- Two of these tie the lower and upper plates of a stack lift together and guide its 360 mm of travel.
- Datum: top face of the lower plate. The upper plate's underside is at 475 mm.
- Each plate has a seat 40.03 mm in diameter and 4 mm deep, with a 0.5 mm lead-in. An M12 screw comes through its centre and reaches 19 mm past the seat's floor.
- A fixed, greased bronze bush, bore 40.2 mm and 53 mm long, guides it. At full lift the upper plate stands 422 mm above the bush.
- Load: 2,450 N of stack on the pair, and 250 N sideways at the upper plate.
- Oily press shop; dust is wiped off at the bush.
- The shop's lathe takes 400 mm.
- 60 a year.

The seats set the length: 475 + 2 × 4 = 483 mm. That is beyond the lathe, so I buy hardened, ground 40 mm shafting, saw it and grind the ends square. Its surface also runs well in bronze without further work.

Seats and bush set the diameter, and the sideways load is light for it. Each rod takes 125 N at 422 mm: 52,750 N mm over 6,283 mm³ is 8 MPa, and the tip bends 0.12 mm. The bush's play lets it lean more: 0.2 / 53 × 422 = 1.6 mm.

Each end tapers by 0.5 mm in radius over 2 mm, so it finds the seat and enters the wiper without cutting it. With the seat's own lead-in, that leaves 1.5 mm of full fit to centre the rod. The M12 threads are 24 mm deep, 5 mm more than the screws reach, so the screws pull the rod's ends onto the seats' floors before they bottom.

CAD program (build123d, mm):

```python
"""Lift rod."""

from build123d import *

UP = (0, 0, 1)
DOWN = (0, 0, -1)
PITCH = {3: 0.5, 4: 0.7, 5: 0.8, 6: 1, 8: 1.25, 10: 1.5, 12: 1.75, 16: 2, 20: 2.5}
ROD_SEAT = 4
LIFT_ROD = 40
LIFT_ROD_SCREW = (12, 24)
LIFT_ROD_LEAD = (0.5, 2)
CROSSHEAD_TOP = 285
PUSHER_T = 15
PUSHER_TOP = 775


def aim(point, way, across=None):
    """A place whose z axis points along way."""
    return Plane(origin=point, x_dir=across, z_dir=way).location


def boss(d, points, way, length, mode=Mode.ADD):
    with Locations(*[aim(p, way) for p in points]):
        Cylinder(d / 2, length, align=(Align.CENTER, Align.CENTER, Align.MIN), mode=mode)


def taper(d0, d1, points, way, length, mode=Mode.ADD):
    with Locations(*[aim(p, way) for p in points]):
        Cone(d0 / 2, d1 / 2, length, align=(Align.CENTER, Align.CENTER, Align.MIN), mode=mode)


def holes(d, points, way, depth):
    boss(d, points, way, depth, Mode.SUBTRACT)


def blind_taps(d, points, way, depth, pitch=None):
    """A thread of that depth, with the tap drill's hole and point beyond it."""
    pitch = pitch or PITCH[d]
    core, drilled = round(d - pitch + 0.01, 1), depth + 3 * pitch
    holes(d, points, way, depth)
    holes(core, points, way, drilled)
    taper(core, 0, [Vector(p) + Vector(way) * drilled for p in points], way, 0.3 * core, Mode.SUBTRACT)


def turned(profile):
    """A body of revolution about z through (radius, z) corners."""
    with BuildSketch(Plane.XZ) as half:
        Polygon(*profile, align=None)
    revolve(half.sketch, Axis.Z)


def guide_rod(d, between, lead, screw, depth):
    """It stands between two plates, and goes on into the seat of each; lead: how deep and how long its ends taper."""
    r, foot, top = d / 2, -ROD_SEAT, between + ROD_SEAT
    with BuildPart() as rod:
        turned([(0, foot), (r - lead[0], foot), (r, foot + lead[1]), (r, top - lead[1]), (r - lead[0], top), (0, top)])
        blind_taps(screw, [(0, 0, foot)], UP, depth)
        blind_taps(screw, [(0, 0, top)], DOWN, depth)
    return rod.part


result = guide_rod(LIFT_ROD, PUSHER_TOP - PUSHER_T - CROSSHEAD_TOP, LIFT_ROD_LEAD, *LIFT_ROD_SCREW)
```
